- Bolted to the outer face of a swinging arm, it meets an end stop and takes a maintenance lock.
- Datum: the pivot axis, seen from outside with the arm in its rear position; x to the right, y up.
- End stop: a flat screw head whose face stands at x = 39, y = -104.
- Lock: a pressed-in steel bush, 16 mm outside, at x = 26, y = -104.
- Arm: round hub 155 mm across, with four 11 H7 seats for fitted bolts on a 125 mm circle, 90° apart, the first at 45° to x.
- The stopping point must be resettable in 30° steps.
- The shaft's end and a clamp bar, out to a 44 mm radius, must stay reachable.
- Worst torque 2,000 N m: 19 kN at the stop. The lock holds 490 N m, or 4.6 kN. Weld shop air. 300 a year.

I make it a ring with a tail. The ring follows the hub at 155 mm, and its 90 mm bore leaves the shaft's end and the clamp bar open.

Twelve holes on the 125 mm circle give the 30° steps, though only four are used at a time. They are reamed to 11.03 mm, slightly over the bolts, so that any four go over the arm's seats. At 2,000 N m the turning load and the 19 kN push together put up to 12.7 kN on the worst bolt, depending on which four holes are in use, or 134 MPa in shear.

The tail ends in a 13 mm radius round the bush, with a flat side at x = 39 for the stop. Its other side runs straight to the ring's edge, so it is about 66 mm wide at the root, where bending reaches roughly 70 MPa in 10 mm plate. An 8 mm fillet eases the inner corner.

S355 is enough at that stress. The blank is laser cut, milled all over and nickel plated against rust.

The part in build123d (millimetres):

```python
"""Stop disc, a ring with a tail. Its outer face lies at z = 0. Its twelve reamed holes set the tail in steps of 30 degrees."""

import math
from build123d import *

LEAD_IN = 0.5  # chamfer of the outer mouths of the bolt holes and the bush's hole
GRID_NEAR = 89
GRID_FAR = 119
GRID_MID = (GRID_NEAR + GRID_FAR) / 2
ARM_HUB_D = 155
HUB_CIRCLE = 125
DISC_T, DISC_BORE, DISC_HOLES = 10, 90, 12
FIT_BOLT = (11, 14.5, 32)
FIT_BOLT_HOLE = FIT_BOLT[0] + 0.03  # oversize reamer: any four of the disc's holes go over the arm's seats
TAIL_X, TAIL_R, TAIL_FILLET = 26, 13, 8
TAIL = (TAIL_X, -GRID_MID)
BUSH_D = 16


def polar(radius, angle):
    return radius * math.cos(math.radians(angle)), radius * math.sin(math.radians(angle))


def bolt_circle(diameter, count, start=0):
    return [polar(diameter / 2, start + 360 * k / count) for k in range(count)]


def broken(steps):
    """A turned contour of (diameter, z) corners; a third number chamfers that corner."""
    points = []
    for k, (d, z, *size) in enumerate(steps):
        if not size:
            points.append((d, z))
            continue
        for other in (steps[k - 1], steps[(k + 1) % len(steps)]):
            run = math.hypot((other[0] - d) / 2, other[1] - z)
            points.append((d + (other[0] - d) * size[0] / run, z + (other[1] - z) * size[0] / run))
    return points


def section(steps):
    """Half the section of a turned piece, to be revolved about z."""
    return Face(Wire.make_polygon([(d / 2, 0, z) for d, z in broken(steps)]))


def revolved(steps):
    return Solid.revolve(section(steps), 360, Axis.Z)


def through(d, length, top=LEAD_IN, bottom=LEAD_IN):
    """A through hole from z = 0 down, with chamfered mouths."""
    upper = [(d + 2 * top, 0), (d, -top)] if top else [(d, 0)]
    lower = [(d, bottom - length), (d + 2 * bottom, -length)] if bottom else [(d, -length)]
    return revolved([(0, 0), *upper, *lower, (0, -length)])


DISC_BOLT_HOLES = bolt_circle(HUB_CIRCLE, DISC_HOLES, 15)


def stop_disc_outline():
    hub, tip = ARM_HUB_D / 2, Vector(TAIL)
    lean = math.degrees(math.atan2(tip.Y, tip.X) - math.acos((hub - TAIL_R) / tip.length))
    face = TAIL_X + TAIL_R
    root = (face, -math.sqrt(hub**2 - face**2))
    with BuildSketch() as outline:
        with BuildLine():
            ThreePointArc(root, (0, hub), polar(hub, lean))
            Line(polar(hub, lean), tip + polar(TAIL_R, lean))
            ThreePointArc(tip + polar(TAIL_R, lean), tip - (0, TAIL_R), (face, tip.Y))
            Line((face, tip.Y), root)
        make_face()
        fillet(outline.vertices().sort_by_distance(root)[0], TAIL_FILLET)
    return outline.sketch.face()


with BuildPart() as disc:
    extrude(stop_disc_outline(), amount=DISC_T, dir=(0, 0, -1))
    add(through(DISC_BORE, DISC_T, 0, 0), mode=Mode.SUBTRACT)
    with Locations(*DISC_BOLT_HOLES):
        add(through(FIT_BOLT_HOLE, DISC_T, LEAD_IN, 0), mode=Mode.SUBTRACT)
    with Locations(TAIL):
        add(through(BUSH_D, DISC_T, LEAD_IN, 0), mode=Mode.SUBTRACT)

result = disc.part
```
